- Carries a drone's downward camera on soft mounts, so that rotor vibration doesn't blur its pictures. Datum: the lens axis.
- Four silicone dampers at 42 × 26; each has a neck of 5.5 that snaps into 1.5 mm sheet and a rim 8 across.
- The camera lies on top: body 25 × 24, 8 g, lens 12 across pointing down through the plate, four M2 threads at 21 × 12.5, screwed from below.
- Frame clamps on both sides come within 31 of the axis, and the plate must be free to sway.
- The camera's circuit is close above the plate.
- Some dew. 40 a year.

The dampers settle the thickness: 1.5 mm sheet. Phenolic laminate insulates under the camera's circuit and is easily stiff enough for 8 g, so a routed rectangle does the job.

It measures 54 × 38 mm. That puts each damper 6 mm from the edges, so the damper's rim, 4 mm in radius, is fully backed. On each side 4 mm remains to the frame clamps for sway. The corners have a 5 mm radius.

The damper holes are 5.5 mm, the size of the neck. The lens passes through a 12.2 mm hole, and four 2.4 mm holes take the M2 screws, with enough play to centre the lens.

The part in OpenSCAD (millimetres):

```openscad
// Camera plate.

$fn = 96;

M2_CLEAR = 2.4;
PANEL_T = 1.5;
DAMPER_NECK = 5.5;
CAMERA_PLATE = [54, 38];
CAMERA_DAMPERS = [42, 26];
CAMERA_PITCH = [21, 12.5];
LENS_D = 12;

CORNER_R = 5;
eps = 0.01;

// The four corners of a hole pattern about x, y.
function grid(pitch, x = 0, y = 0) =
    [for (c = CORNERS) [x + c[0] * pitch[0] / 2, y + c[1] * pitch[1] / 2]];

CORNERS = [[-1, -1], [1, -1], [1, 1], [-1, 1]];

// Holes along z through a sheet of the given thickness.
module drill(points, d, thickness) {
    for (p = points)
        translate([p[0], p[1], -eps])
            cylinder(d = d, h = thickness + 2 * eps);
}

// A rectangle of sheet with round corners.
module sheet(size, radius, thickness) {
    linear_extrude(height = thickness)
        offset(r = radius)
            square([size[0] - 2 * radius, size[1] - 2 * radius], center = true);
}

difference() {
    sheet(CAMERA_PLATE, CORNER_R, PANEL_T);
    drill(grid(CAMERA_DAMPERS), DAMPER_NECK, PANEL_T);
    drill(grid(CAMERA_PITCH), M2_CLEAR, PANEL_T);
    drill([[0, 0]], LENS_D + 0.2, PANEL_T);
}
```
